- Ties the front edges of two upright brackets that guide a ram, and carries a sheet hood and a grease lubricator.
- Datum: the brackets' front plane (y = 0, forward positive), midway between them (x = 0), height z from the lower screws.
- Brackets: M8 threads at x = ±169.5, z = 0 and 240.
- Hood: about 8 kg, 417 wide inside. M5 screws enter from each side at y = 52, z = -20, 5, 432 and 457.
- Lubricator: 0.75 kg, two M6 screws from the front at x = ±45, z = 235.
- A 4 mm grease line passes at x = 191.5, z = -10, in a grommet for an 11 mm hole.
- Side force between the brackets: up to 3 kN in a hard stop.
- The whole travels at 1.4 m/s; 150 a year.

One folded sheet can tie the brackets and offer the hood its two sides. I use 3 mm S235, cut by laser and bent twice to a shallow U, 417 mm wide outside so that the hood's sides lie flat against it.

Its legs reach 65 mm forward, which leaves metal round the hood's screws at 52 mm. The height of 515 mm takes in all four pairs of them. Hood and lubricator are fitted from outside, so their nuts are pressed into the sheet.

Two windows of 270 x 130 mm take out 1.6 kg that would otherwise be accelerated on every cycle. They leave a 60 mm band level with the lower bracket screws and a 170 mm band at the upper ones, which also carries the lubricator. If the lower band took all 3 kN, it would see 3,000 / (60 x 3) = 17 MPa. The windows' corners have a radius of 20 mm.

CAD program (FreeCAD, mm):

```python
"""Yoke. Here z counts from the floor, with the lower bracket screws at z = 1820, and forward is -y."""

import FreeCAD as App
import Part
from FreeCAD import Vector

PY = (0, 1, 0)


def grid(us, vs):
    return [(u, v) for u in us for v in vs]


CLEAR = {4: 4.5, 5: 5.5, 6: 6.6, 8: 9, 10: 11, 16: 17.5}  # ISO 273
CLINCH_HOLE = {4: 5.4, 5: 6.4, 6: 8.7}
RAIL25 = dict(top=36)
PAD_T = 12
RAM_W = 240
CARRIAGE_T = 25
CARRIAGE_BACK = -PAD_T - RAIL25["top"]
CARRIAGE_FRONT = CARRIAGE_BACK - CARRIAGE_T
BRACKET_T = 25
BRACKET_D = 145
BRACKET_Z = 1940
SHIM = (64, 76, 1)  # between a bracket and each ball carriage that guides the ram; one from 0.8 to 1.2 thick is picked to suit the ram's width
BRACKET_IN = RAM_W / 2 + RAIL25["top"] + SHIM[2]
BRACKET_MID = BRACKET_IN + BRACKET_T / 2
BRACKET_FRONT_SCREWS = (-120, 120)
SKIN = 1.5
HOOD_W = 420
HOOD_SCREWS = grid((-270,), (1800, 1825, 2252, 2277))
YOKE_T, YOKE_LOW, YOKE_H, YOKE_LEG = 3, 1780, 515, 65  # ties the brackets and carries the hood
YOKE_Y = CARRIAGE_FRONT - BRACKET_D
YOKE_WINDOWS, YOKE_WINDOW = (1905, 2205), (270, 130)
OILER_Z, OILER_SCREWS, FEED_X, FEED_D = 2055, [(-45, 0), (45, 0)], BRACKET_MID + 22, 11
DIVIDER_AT = (-135, 1810)


def through(places, d, depth):
    """Cutters for round holes: each place is a point on the sheet and the direction out of it."""
    return [Part.makeCylinder(d / 2, depth, Vector(*point), -Vector(*up)) for point, up in places]


def window(z, width, height, radius, depth):
    box = Part.makeBox(width, depth, height, Vector(-width / 2, -depth, z - height / 2))
    corners = [e for e in box.Edges if abs(e.Length - depth) < 1e-6]
    return box.makeFillet(radius, corners)


def block(w, back, r):
    """A block from the ends of the legs to y = back, with its two upright back edges rounded."""
    box = Part.makeBox(2 * w, YOKE_LEG + back, YOKE_H, Vector(-w, -YOKE_LEG, YOKE_LOW))
    bends = [e for e in box.Edges if e.BoundBox.ZLength > YOKE_H / 2 and abs(e.CenterOfMass.y - back) < 1e-6]
    return box.makeFillet(r, bends)


YOKE_SCREWS = grid((-BRACKET_MID, BRACKET_MID), [BRACKET_Z + z for z in BRACKET_FRONT_SCREWS])


def make_yoke():
    w = HOOD_W / 2 - SKIN
    yoke = block(w, 0, 2 * YOKE_T).cut(block(w - YOKE_T, -YOKE_T, YOKE_T))
    cutters = through([((x, 0, z), PY) for x, z in YOKE_SCREWS], CLEAR[8], YOKE_T)
    cutters += through([((x, 0, OILER_Z), PY) for x, _ in OILER_SCREWS], CLINCH_HOLE[6], YOKE_T)
    cutters += through([((side * w, y - YOKE_Y, z), (side, 0, 0)) for side in (-1, 1) for y, z in HOOD_SCREWS], CLINCH_HOLE[5], YOKE_T)
    cutters += through([((FEED_X, 0, DIVIDER_AT[1]), PY)], FEED_D, YOKE_T)  # for the grease line
    for z in YOKE_WINDOWS:
        cutters.append(window(z, *YOKE_WINDOW, 20, YOKE_T))
    return yoke.cut(cutters)


result = make_yoke()
Part.show(result)
```
